The motor that turns a robot about its base drives through this gear, which sits on a 32 mm shaft, 38 mm long up to a 35 mm shoulder, with a 10 × 8 mm key. It has 24 teeth and meshes at 112.5 mm centres with a 66-tooth wheel of module 2.5, 20° pressure angle and 24 mm width, level with the shaft's end, and backlash in the mesh should be 0.1 mm. Peak torque is 90 N m in both directions, speed reaches 3,640 rpm in oil, the motor must lift out with the gear through a 130 mm bore, and the shop that makes 600 a year can't grind gears itself.

Peak torque puts 90 / 0.030 = 3 kN on a tooth, about 150 MPa at its root. The teeth also reverse at every stop, so I choose 16MnCr5, case-hardened for wear.

The blank is turned, hobbed and broached. Hardening distorts it, and 0.1 mm of backlash leaves no room for that, so bore and flanks are ground afterwards by an outside firm.

The toothed part is 65 mm across and 26 long, 2 mm more than the mating wheel. Behind it a hub of 50 mm runs on to 38 mm. It is thinner than the tooth roots at 53.75, so the hob runs out freely. About 7 mm of steel remain between the keyway and the roots.

An M6 set screw in the hub, a quarter turn from the key, holds the gear along the shaft. Only the toothed length is hardened, so the thread stays soft enough to tap cleanly.

CAD program (CadQuery, mm):

```python
"""Pinion."""

import math
import cadquery as cq

LEAD_IN = 0.5
MODULE = 2.5
PINION_Z = 24
GEAR_WIDTH = 24
BACKLASH, KEYWAY = 0.05, 19.3  # off each ground tooth, here and on the mating wheel; the keyway's floor, from the axis
SHAFT, KEY = 32, 10
HUB, LENGTH = 50, 38
SET_SCREW = 6


def polar(r, angle):
    return r * math.cos(math.radians(angle)), r * math.sin(math.radians(angle))


def tooth_gap(teeth):
    """The gap between two involute teeth of 20 degrees."""
    pitch_r, pressure = MODULE * teeth / 2, math.radians(20)
    base_r, root_r = pitch_r * math.cos(pressure), pitch_r - 1.25 * MODULE
    start_r = max(base_r, root_r)

    def half_gap(r):
        roll = math.acos(min(base_r / r, 1))
        return math.degrees(math.pi / 2 / teeth + BACKLASH / 2 / pitch_r + math.tan(roll) - roll - math.tan(pressure) + pressure)

    radii = [start_r + (pitch_r + 1.2 * MODULE - start_r) * k / 5 for k in range(6)]
    if root_r < start_r:
        radii = [root_r] + radii
    right, left = [[polar(r, 180 / teeth + way * half_gap(r)) for r in radii] for way in (-1, 1)]
    return (
        cq.Workplane("XY", origin=(0, 0, -1))
        .moveTo(*right[0])
        .spline(right[1:], includeCurrent=True)
        .lineTo(*left[-1])
        .spline(left[-2::-1], includeCurrent=True)
        .close()
        .extrude(GEAR_WIDTH + 4)
    )


pinion = (
    cq.Workplane("XY")
    .circle(MODULE * (PINION_Z + 2) / 2)
    .extrude(GEAR_WIDTH + 2)
    .edges("%CIRCLE")
    .chamfer(LEAD_IN)
    .faces(">Z")
    .workplane()
    .circle(HUB / 2)
    .extrude(LENGTH - GEAR_WIDTH - 2)
    .faces(">Z")
    .edges()
    .chamfer(LEAD_IN)
    .faces(">Z")
    .workplane()
    .hole(SHAFT + 0.01)
    .edges(cq.selectors.RadiusNthSelector(0))
    .chamfer(LEAD_IN)
)

# set screw
pinion = pinion.cut(cq.Workplane("XZ", origin=(0, HUB / 2 + 2, 32)).circle(SET_SCREW / 2).extrude(12))

gap = tooth_gap(PINION_Z).val()
gaps = cq.Workplane("XY").polarArray(0, 0, 360, PINION_Z).eachpoint(lambda loc: gap.moved(loc))
pinion = pinion.cut(gaps)

# keyway DIN 6885, 10 x 8
pinion = pinion.cut(cq.Workplane("XY", origin=(0, 0, -1)).box(KEYWAY, KEY, LENGTH + 3, centered=(False, True, False)))

result = pinion
```
